A circuit board sits on the front of each shin of a walking robot, and visitors should be able to see it but not touch it. Measured from the shin's axis, midway between the fixings, the board is 32 mm wide; its plugs reach 29 mm ahead, their leads 38.5 mm, and the top plug 46 mm up. Two M3 screws, 22 mm above and below the datum, end on 6 mm spacers whose faces are 40.1 mm ahead. Cables come in on the inner side, where the other leg swings past, so the cover should shield that side too. It sees only light knocks, indoors. The robot has two legs, and we build one a year.

Clear, tough and light points to polycarbonate sheet. For two pieces a mould makes no sense: I cut 0.8 mm sheet by laser and bend it hot over a form, with 3 mm inside radii.

In plan it is a keel. A narrow front face lies on the spacers, with about 11 mm left flat between its bends, enough for the screw heads. From there the outer wing runs back to 10.5 mm ahead of the axis, 33 mm out. The inner wing is longer: it goes out to about 48 mm, turns, and ends 30 mm behind the axis, so the passing leg meets smooth sheet and not cables. The bends also stiffen the thin sheet.

The height of 96 mm reaches 48 mm up, 2 mm past the top plug, which leaves room for an end above it. Two 3.4 mm holes on the middle line take the screws. All bends are parallel, so the flat blank is a plain rectangle.

A bare keel doesn't keep fingers off the board: above and below, up to 27 mm lie open between front face and board, and from behind over 13 mm on each side of the board, whose back is bare. So I close it with flat pieces of the same sheet. Two ends are glued into the keel, the upper one 1.2 mm above the top plug. They are notched from behind for the cables, 7 mm wide for the thick loom and 4 mm for each thin lead.

A loose back plate stands between board and shin tube. Glued to the keel it would keep the board from going in, so it is a piece of its own, which the program below leaves out. The board is out of reach only with this plate fitted, so each guard needs one: a flat rectangle of the same sheet, 96 mm high and 65 mm wide, with its middle 1 mm to the outer side of the axis. Two holes in line with the axis, 10.3 mm wide and 8 mm high, lie 22 mm above and below the datum. The plate goes on before the board, with these holes over the clamps that carry the board, and a dab of neutral silicone on each clamp holds it. The loom's back lies 14.4 mm ahead of the axis and the plate's face 9.5 mm, so the widest gap left is 4.9 mm.

The program draws the left leg's guard. For the right leg the keel is turned upside down and the ends change places.

The model, in CadQuery:

```python
"""Shin guard. A clear keel, bent hot, that wraps the inside of the calf, with two glued ends."""

import cadquery as cq

M3_CLEAR = 3.4
COVER = 0.8  # thickness of the clear sheet
GUARD_H = 96
GUARD_PITCH = 44
GUARD_SPACER = 27
GUARD_R = 3
SHIN_CLAMP_FRONT = 11.5
BOARD_T = 1.6
GUARD_Y = -SHIN_CLAMP_FRONT - BOARD_T - GUARD_SPACER - COVER / 2
GUARD_PLAN = [(33, -10.5), (7, GUARD_Y), (-7, GUARD_Y), (-49, 10), (-30, 30)]  # middle of the sheet, from the outer edge round the inside
END_PLAN = [(-31.5, -11), (-7, GUARD_Y), (7, GUARD_Y), (32.5, -11)]  # of both ends, out to the middle of the keel's sheet
TOP_NOTCHES = [(0, -17.6, 7), (8.7, -28, 4)]  # loom and knee lead: middle of the cable, width
BOTTOM_NOTCHES = [(-10, -28, 4), (22, -17.7, 4)]  # the ankle's two leads


def sheet_side(distance):
    """Corners of one side of the sheet, at a distance outwards from its middle."""
    points = [cq.Vector(x, y, 0) for x, y in GUARD_PLAN]
    normals = [cq.Vector(a.y - b.y, b.x - a.x, 0).normalized() for a, b in zip(points, points[1:])]
    before, after = normals[:1] + normals, normals + normals[-1:]
    return [p + (m + n) * (distance / (1 + m.dot(n))) for p, m, n in zip(points, before, after)]


def round_bends(body, corners, radius):
    """Fillet the upright edges at the given corners."""
    return (
        body.edges("|Z")
        .filter(lambda e: any((e.Center() - c).Length < 0.01 for c in corners))
        .fillet(radius)
    )


outside = sheet_side(COVER / 2)
inside = sheet_side(-COVER / 2)
part = (
    cq.Workplane("XY")
    .workplane(offset=-GUARD_H / 2)
    .polyline([(p.x, p.y) for p in outside + inside[::-1]])
    .close()
    .extrude(GUARD_H)
)
part = round_bends(part, inside[1:-1], GUARD_R)
part = round_bends(part, outside[1:-1], GUARD_R + COVER)

for z, notches in ((GUARD_H / 2 - COVER, TOP_NOTCHES), (-GUARD_H / 2, BOTTOM_NOTCHES)):  # the glued ends
    plane = cq.Workplane("XY", origin=(0, 0, z))
    end = plane.polyline(END_PLAN).close().extrude(COVER)
    for x, y, width in notches:  # open to the back, so that the guard slides on over the cables
        end = end.cut(plane.center(x, y / 2).slot2D(-y + width, width, 90).extrude(COVER))
    part = part.union(end)

holes = (
    cq.Workplane("XZ", origin=(0, GUARD_Y + COVER, 0))
    .pushPoints([(0, -GUARD_PITCH / 2), (0, GUARD_PITCH / 2)])
    .circle(M3_CLEAR / 2)
    .extrude(2 * COVER)
)

result = part.cut(holes)
```
